This is the face of a table-top plasma cleaner, through which its glass vessel is loaded. Heights are from the bench, sides from the middle as the operator sees them.
- Cabinet opening: 251.6 mm wide, from 11.2 to 211.8 high, top corners of 14.8 radius. M3 nuts on welded strips stand behind the panel 119.5 to each side, at 39 and 184.
- Vessel: 82 mm barrel, 22.5 left, 140 high. A 98 mm square plastic bezel with an 85 mm bore surrounds it, with M3 screws on an 82.5 mm square. Vacuum pushes the vessel back on it with 13 N.
- At 36 high: M12 toggle bushes 87 left and 48 right; 12 mm snap-in lamps 48 left and 87 right.
- Level switch: M10 bush 87 right, 118.5 high, locating peg at 10.5 radius, 45° above the right, four positions 30° apart, centred on the top, 27 mm knob.
- It also screens radio frequency, and must be earthed, as it bears mains switches. Five M4 aluminium studs are welded to its back: four, 67.5 to each side at 22 and 50 high, bolt it to the chassis, and one, 99 left and 100 high, takes the earth lead.
- Yearly need: 400.

Flat 5052 aluminium, 2 mm thick, screens the works, weighs little and takes a black anodised face. The laser engraves the marks and cuts every hole and the outline, with no bend to follow. Anodising insulates, so the studs are welded on first and masked in the bath: through their bare metal the panel is earthed and its screen joined to the chassis.

The blank is 250.6 by 199.6 mm with 14.3 mm top corners, so 0.5 mm stays free all round and the panel slides into the cabinet without scraping.

The vessel's hole is 87 mm. That is 2.5 mm clear of the glass and 1 mm back from the bezel's bore, so the glass meets the bezel before it can meet metal. The four holes at the cabinet's nuts are 4 mm for M3 screws, because those nuts sit on welded strips and won't be exactly in place. The bezel's holes need only 3.4 mm.

A 3.1 mm hole takes the level switch's peg and keeps its body from turning with the knob. Four engraved dots lie at 18.5 mm radius, outside the knob's 13.5 mm, where they stay visible.

CAD program (OpenSCAD, mm):

```openscad
// Front panel. Its face lies on z = 0, with x to the operator's right and y up from the bench.

$fn = 192;
eps = 0.01;

CLEAR = 3.4;  // for M3
WIDE_CLEAR = 4;  // for M3, where the screw must find its nut across bends or welds
WIDTH = 254;
HEIGHT = 203;
CASE_T = 1.2;
SHOULDER_R = 16;
FOOT_H = 10;
INNER_Y = WIDTH / 2 - CASE_T;
PANEL_T = 2;
PANEL_GAP = 0.5;
PANEL_SCREW_Y = 119.5;
PANEL_SCREW_SPAN = 145;
MID_Z = FOOT_H + HEIGHT / 2;
PANEL_SCREWS = [for (a = [-1, 1], b = [-1, 1]) [a * PANEL_SCREW_Y, MID_Z + b * PANEL_SCREW_SPAN / 2]];
ROW_Z = 36;
ROW_OUTER = 87;
ROW_INNER = 48;
TOGGLES = [[ROW_OUTER, ROW_Z], [-ROW_INNER, ROW_Z]];  // power, pump
LAMPS = [[ROW_INNER, ROW_Z], [-ROW_OUTER, ROW_Z]];  // mains, RF
LEVEL_AT = [-ROW_OUTER, 118.5];
LEVEL_STEP = 30;
LEVELS = 4;
LEVEL_SWING = LEVEL_STEP * (LEVELS - 1);
TICK_R = 18.5;
TICK_D = 2;
TICK_DEPTH = 0.3;
AXIS_Y = 22.5;
AXIS_Z = 140;
BEZEL_BORE = 85;
BEZEL_SCREW_SPAN = 82.5;
BEZEL_SCREWS = [for (a = [-1, 1], b = [-1, 1])
    [AXIS_Y + a * BEZEL_SCREW_SPAN / 2, AXIS_Z + b * BEZEL_SCREW_SPAN / 2]];
TOGGLE_D = 12;
LAMP_HOLE = 12;
LEVEL_PEG = 10.5;

function face(spot) = [-spot[0], spot[1]];

module holes(spots, d) {
    for (spot = spots)
        translate(face(spot)) circle(d = d);
}

module blank() {
    half_w = INNER_Y - PANEL_GAP;
    half_h = HEIGHT / 2 - CASE_T - PANEL_GAP;
    top_r = SHOULDER_R - CASE_T - PANEL_GAP;
    bottom_r = 1;
    translate([0, MID_Z])
        hull()
            for (side = [-1, 1]) {
                translate([side * (half_w - top_r), half_h - top_r]) circle(top_r);
                translate([side * (half_w - bottom_r), bottom_r - half_h]) circle(bottom_r);
            }
}

difference() {
    translate([0, 0, -PANEL_T])
        linear_extrude(PANEL_T)
            difference() {
                blank();
                holes([[AXIS_Y, AXIS_Z]], BEZEL_BORE + 2);
                holes(PANEL_SCREWS, WIDE_CLEAR);
                holes(BEZEL_SCREWS, CLEAR);
                holes(TOGGLES, TOGGLE_D + 0.2);
                holes(LAMPS, LAMP_HOLE);
                holes([LEVEL_AT], 10.2);
                translate(face(LEVEL_AT))
                    rotate(LEVEL_SWING / 2)
                        translate([LEVEL_PEG, 0])
                            circle(d = 3.1);  // the level switch's peg
            }
    translate(face(LEVEL_AT))
        for (i = [0 : LEVELS - 1])
            rotate(90 - LEVEL_SWING / 2 + i * LEVEL_STEP)
                translate([TICK_R, 0, -TICK_DEPTH])
                    cylinder(d = TICK_D, h = TICK_DEPTH + eps);
}
```
